- Upper half of a rotor pod on a toy drone's arm; it locates motor and rotor shaft to each other.
- Datum: rotor axis x = y = 0, arm toward −x, z up from the arm's underside.
- Arm: rim at z 16.5, pod radius 12.9 there, two 1.4 × 5 screws at radius 10.1, ±68°. Behind the pod a box 12.8 wide comes up to the same height; its roof is open as far as x −17.4 for the motor's sleeve.
- Bushes: ø4 × 3 with ø5 × 0.5 flanges, outward at z 6 and z 30.
- Motor: ø8.5 × 20, shaft down, z 5.3 to 25.3, axis at x −8.55. That distance sets the gear mesh. Leads leave at the top and must come down to the arm.
- Hub: turns above z 29.2, with a skirt of ø8.2 inside.
- Blade guard, if fitted: plugs in from above, into a socket 5 × 4.4 at x 6.5 to 11.5, floor at z 24.
- Heat: about 1.7 W from the motor, near 90 °C at its wall.
- Motor and bushes go in by hand press; the motor must come out again. 400,000 a year.

Gear mesh comes first: bushes and motor must share one piece, so that no joint adds to the 8.55 mm between them. At 90 °C ABS would be close to softening, so the cap is moulded in PC-ABS, with outer walls of 0.95 mm.

A central tube runs from z 6 to 30. Its two seats are 3.95 mm across and grip the 4 mm bushes; spacing them at the tube's ends steadies the shaft. The tube's top is 6.3 mm across and stands inside the hub's skirt without touching.

Beside it a closed sleeve takes the motor from below. The bore is 8.55 mm at its upper end, and four crush ribs stand in to about 8.4 mm, so they centre the can without a tight bore. A web 4 mm thick ties sleeve to tube. A channel in the sleeve's back brings the leads down, and a small hole in the roof takes a pin that pushes the motor out. At x −10.55, y 0 this hole would lie right over the leads on their way to the channel, and the pin would crush them. So it stands at x −8.55, y 2.2, where its 1.4 mm pass 0.45 mm beside the leads' 2.1 mm lane and the pin still meets the motor's end.

Vents and slots in the top let air through. They open upward, so the mould pulls straight.

The part in CadQuery (millimetres):

```python
"""Pod cap. It carries the rotor shaft in a tube, and the motor in a closed sleeve, between crush ribs that grip all but its lowest 3.4 mm."""

import math
import cadquery as cq

SIDES = (1, -1)  # left, right
CAP_WALL = 0.95
DRAFT = 1
SHUT_OFF = 3  # draft of openings
POD_CLEAR = 1.7
POD_WELL = 3.1
POD_R = 13.2
SEAM_Z = 16.5
CAP_RIM_Z, CAP_Z, CAP_TOP_R = 25, 28.5, 9
BULGE_X, BULGE_R, BULGE_Z = -12, 6.35, 28
CAP_SCREW_R = 10.1
CAP_SCREW_ANGLE = 68
VENT_X, VENT_W, VENT_Y = -1.1, 4, (5, 11.4)
SLOT_X, SLOT_W, SLOT_Z = -14.6, 2.8, 18.3
SOCKET_X, SOCKET_W, SOCKET_Z = (6.5, 11.5), 4.4, 24
MODULE = 0.3
PINION_TEETH = 9
GEAR_TEETH = 48
MOTOR_X = -MODULE * (PINION_TEETH + GEAR_TEETH) / 2
MOTOR_D = 8.5
MOTOR_L = 20
MOTOR_Z = 5.3
BUSH_D = 4
TUBE_Z, TUBE_D, SLEEVE_Z = (6, 30), 5.9, 8
SLEEVE_BORE, SLEEVE_D, SLEEVE_RIBS, LEAD_WAY = 8.55, 10.7, 4, (-14.45, 2.1)  # the sleeve's channel for the motor's leads: its back, and its width
GRIP = 0.05


def tan(degrees):
    return math.tan(math.radians(degrees))


def polar(r, degrees):
    return r * math.cos(math.radians(degrees)), r * math.sin(math.radians(degrees))


def drafted(section, z0, z1, draft=DRAFT, at=None):
    """An outline drawn from z0 to z1, narrowing toward z1; it has its size at z0, or at the height at.

    section(plane, inset) draws the outline on a workplane, moved in by inset."""
    lean = lambda z: (z - (z0 if at is None else at)) * math.copysign(1, z1 - z0) * tan(draft)
    start = section(cq.Workplane("XY", origin=(0, 0, z0)), lean(z0))
    return section(start.workplane(offset=z1 - z0), lean(z1)).loft(ruled=True)


def block(x0, x1, y0, y1, z0, z1, draft=DRAFT, at=None):
    """A drafted rectangle."""
    section = lambda plane, inset: plane.moveTo((x0 + x1) / 2, (y0 + y1) / 2).rect(x1 - x0 - 2 * inset, y1 - y0 - 2 * inset)
    return drafted(section, z0, z1, draft, at)


def peg(at, z0, z1, d, draft=0.6):
    """A boss or a core pin that grows from z0 and is d across at its free end z1."""
    high = abs(z1 - z0)
    root, tip = d / 2 + high * tan(draft), d / 2
    bottom, top = (root, tip) if z1 > z0 else (tip, root)
    return cq.Workplane(obj=cq.Solid.makeCone(bottom, top, high, cq.Vector(*at, min(z0, z1)), cq.Vector(0, 0, 1)))


def rib(a, b, z0, z1, thick=0.9):
    """A rib from a to b that grows from z0 and is so thick at its free edge z1."""
    way = math.degrees(math.atan2(b[1] - a[1], b[0] - a[0]))
    straight = block(0, math.dist(a, b), -thick / 2, thick / 2, z0, z1, 0.6, at=z1)
    return straight.rotate((0, 0, 0), (0, 0, 1), way).translate((*a, 0))


def turned(profile):
    """A solid of revolution about z through (radius, z) points."""
    return cq.Workplane("XZ").polyline(profile).close().revolve(360, (0, 0, 0), (0, 1, 0))


CAP_SCREWS = [polar(CAP_SCREW_R, s * CAP_SCREW_ANGLE) for s in SIDES]


def cap_body(inset=0.0):
    """The pod cap's outer body; with an inset, the room in it."""
    low = SEAM_Z - bool(inset)
    r = lambda z: POD_R - inset - z * tan(DRAFT)

    def stadium(plane, lean):
        radius = BULGE_R - inset - lean
        return plane.moveTo((BULGE_X - 5) / 2, 0).slot2D(-5 - BULGE_X + 2 * radius, 2 * radius)

    bulge = drafted(stadium, low, BULGE_Z - inset, at=SEAM_Z)
    if not inset:
        bulge = bulge.faces(">Z").edges().fillet(0.8)
    return bulge.union(turned([(0, low), (r(low), low), (r(CAP_RIM_Z), CAP_RIM_Z - 0.45 * inset), (CAP_TOP_R - 0.4 * inset, CAP_Z - inset), (0, CAP_Z - inset)]))


def cap_wells(grow=0.0):
    """Screw wells and the socket for a blade guard."""
    floor = SEAM_Z + 1.2 - 1.2 * grow / CAP_WALL
    x0, x1 = SOCKET_X
    half = SOCKET_W / 2 + grow
    wells = block(x0 - grow, x1 + grow, -half, half, CAP_Z + 1, SOCKET_Z - grow, at=SOCKET_Z)
    for at in CAP_SCREWS:
        wells = wells.union(peg(at, CAP_Z + 1, floor, POD_WELL + 2 * grow))
    return wells


def cap_vents():
    x0, x1, (y0, y1) = VENT_X - VENT_W / 2, VENT_X + VENT_W / 2, VENT_Y
    slope = 0.3 / VENT_W

    def section(plane, inset):
        end = lambda x: y1 - slope * (x1 - x) - inset * math.hypot(1, slope)
        left, right = x0 + inset, x1 - inset
        return (
            plane.moveTo(left, y0 + VENT_W / 2)
            .threePointArc((VENT_X, y0 + inset), (right, y0 + VENT_W / 2))
            .lineTo(right, end(right))
            .lineTo(left, end(left))
            .close()
        )

    vent = drafted(section, CAP_Z + 1, CAP_RIM_Z - 1.5, SHUT_OFF, at=CAP_RIM_Z + 1)
    slot = block(SLOT_X - SLOT_W / 2, SLOT_X + SLOT_W / 2, 3.5, 9, CAP_Z + 1, SLOT_Z, SHUT_OFF, at=SLOT_Z + 5)
    return vent.union(vent.mirror("XZ")).union(slot).union(slot.mirror("XZ"))


low, high = TUBE_Z
motor = (MOTOR_X, 0)

inside = cap_wells(CAP_WALL)
for a in (-125, 125):
    inside = inside.union(rib(polar(10.4, a), polar(12.6, a), CAP_Z, SEAM_Z))
inside = inside.intersect(cap_body(CAP_WALL / 2))
for a in (-125, 125):
    inside = inside.union(rib(polar(10.4, a), polar(11.7, a), SEAM_Z, SEAM_Z - 1.3))

back, way = LEAD_WAY
bore = peg(motor, SLEEVE_Z, MOTOR_Z + MOTOR_L, SLEEVE_BORE, 0.52)
crest = MOTOR_D / 2 - GRIP + 0.01
section = lambda half, z: cq.Wire.makePolygon(
    [cq.Vector(x, y, z) for x, y in ((crest, -half), (crest + 0.4, -half - 0.5), (crest + 0.4, half + 0.5), (crest, half))], close=True
)
grip = cq.Workplane(obj=cq.Solid.makeLoft([section(0.1, SLEEVE_Z), section(0.4, MOTOR_Z + MOTOR_L)], True))
for k in range(SLEEVE_RIBS):
    bore = bore.cut(grip.rotate((0, 0, 0), (0, 0, 1), 45 + 360 * k / SLEEVE_RIBS).translate((*motor, 0)))
bore = (
    bore.union(peg(motor, SLEEVE_Z, SLEEVE_Z + 1, MOTOR_D - 0.3, 18))
    .union(peg(motor, low, BULGE_Z - CAP_WALL, MOTOR_D - 2))
    .union(block(back, MOTOR_X, -way / 2, way / 2, low, BULGE_Z - CAP_WALL, 0.52, at=BULGE_Z - CAP_WALL))
)

sleeve = (
    peg(motor, BULGE_Z - 0.2, SLEEVE_Z, SLEEVE_D, 0.52)
    .union(block(back - 1.1, MOTOR_X, -way / 2 - 1.1, way / 2 + 1.1, BULGE_Z - 0.2, SLEEVE_Z, 0.52, at=SLEEVE_Z))
    .cut(bore)
)

cap = (
    cap_body()
    .cut(cap_body(CAP_WALL))
    .union(inside)
    .union(sleeve)
    .union(peg((0, 0), CAP_Z - CAP_WALL / 2, low, TUBE_D))
    .union(peg((0, 0), CAP_Z - CAP_WALL / 2, high, TUBE_D + 0.4))
    .union(rib((-2.3, 0), (MOTOR_X + 4.8, 0), BULGE_Z - 0.2, SLEEVE_Z, 4))
    .cut(cap_wells())
    .cut(cap_vents())
)
cap = cap.cut(cq.Workplane("XY", origin=(0, 0, SEAM_Z - 1)).pushPoints(CAP_SCREWS).circle(POD_CLEAR / 2).extrude(3))
# for a pin that pushes the motor out, beside its leads
cap = cap.cut(cq.Workplane("XY", origin=(MOTOR_X, 2.2, BULGE_Z - CAP_WALL)).circle(1.4 / 2).extrude(CAP_WALL + 1))
seat, middle = BUSH_D / 2 - GRIP / 2, (low + high) / 2
cap = cap.cut(turned([(0, low), (seat + 0.2, low), (seat, low + 0.3), (seat, low + 2.7), (seat - 0.12, middle), (seat, high - 2.7), (seat, high - 0.3), (seat + 0.2, high), (0, high)]))

result = cap
```
